Two brake wires leave a motor's cast housing through a notch in its edge, and the notch has to be closed against dust. The seam with the next section is the datum: the notch opens there, is 4.6 mm wide and 6.6 mm deep, and goes through a drafted wall, 1.84 mm thick at the seam and 1.91 mm at the notch's foot. The next section's flat end closes it when the motor is bolted together. The wires are 1.2 mm across, 1.6 mm apart, and their centres lie 4.2 mm below the seam. Temperature there is about 105 °C, and the wires are anchored inside. One is fitted per motor, 20,000 a year.

Because the notch is open at the seam, the grommet can slide in from there and needs no stretching over a lip. The plug is 5.0 mm wide in the 4.6 mm notch and 7.2 mm high in the 6.6 mm depth. Bolting the sections together presses it down by 0.6 mm and seals all four sides.

An inner lip 6.2 mm wide and 0.9 mm thick, and an outer shield 10.4 x 7.8 mm, hold it on the wall from both sides. The shield is 1.4 mm thick with rounded lower corners and hides the notch's edges. The plug between them is 1.95 mm long, to suit the drafted wall.

The wires pass through 1.0 mm holes that grip them, in a low raised nipple. HNBR is pressed to shape, with pins for the holes, and keeps its spring at 105 °C.

The model, in CadQuery:

```python
"""Brake grommet. z = 0 is its top, at the seam; x = 0 is the housing's outer side."""

import cadquery as cq

BODY_HALF = 19.5
COVER_L = 33
HOUSING_L = 40
Z_HOUSING = COVER_L
Z_FRAME = Z_HOUSING + HOUSING_L
CORNER_POCKET = [(17.7, -6), (17.7, -17.7), (6, -17.7), (6, -14), (14, -6)]
NOTCH_W = 4.6
NOTCH_H = 6.6
Z_BRAKE_WIRES = 68.8
SQUEEZE, WIRE_GRIP = 0.2, 0.2  # rubber is drawn this much over its notch on each side, and its holes this much under their wires
SHIELD_W, SHIELD_H, SHIELD_T, SHIELD_R, BRAKE_WIRE_PITCH = 10.4, 7.8, 1.4, 3.5, 1.6
NIPPLE_D, NIPPLE_H = 2.4, 0.5
BRAKE_WIRE_D = 1.2

wall = BODY_HALF - CORNER_POCKET[0][0] + 0.15
grommet = (
    cq.Workplane("XY")
    .box(SHIELD_T, SHIELD_W, SHIELD_H, centered=(False, True, False))
    .translate((0, 0, -SHIELD_H))
    .edges("|X and <Z")
    .fillet(SHIELD_R)
)
nipple = (
    cq.Workplane("YZ", origin=(SHIELD_T, 0, Z_BRAKE_WIRES - Z_FRAME))
    .slot2D(BRAKE_WIRE_PITCH + NIPPLE_D, NIPPLE_D)
    .extrude(NIPPLE_H, taper=15)
)
grommet = grommet.union(nipple)
for start, length, width in ((0, wall, NOTCH_W + 2 * SQUEEZE), (-wall, 0.9, NOTCH_W + 1.6)):
    height = NOTCH_H + 3 * SQUEEZE
    grommet = grommet.union(
        cq.Workplane("XY")
        .box(length, width, height, centered=(False, True, False))
        .translate((start - length, 0, -height))
    )
wires = (
    cq.Workplane("YZ", origin=(0, 0, Z_BRAKE_WIRES - Z_FRAME))
    .rarray(BRAKE_WIRE_PITCH, 1, 2, 1)
    .circle((BRAKE_WIRE_D - WIRE_GRIP) / 2)
    .extrude(2 * wall, both=True)
)

result = grommet.cut(wires)
```
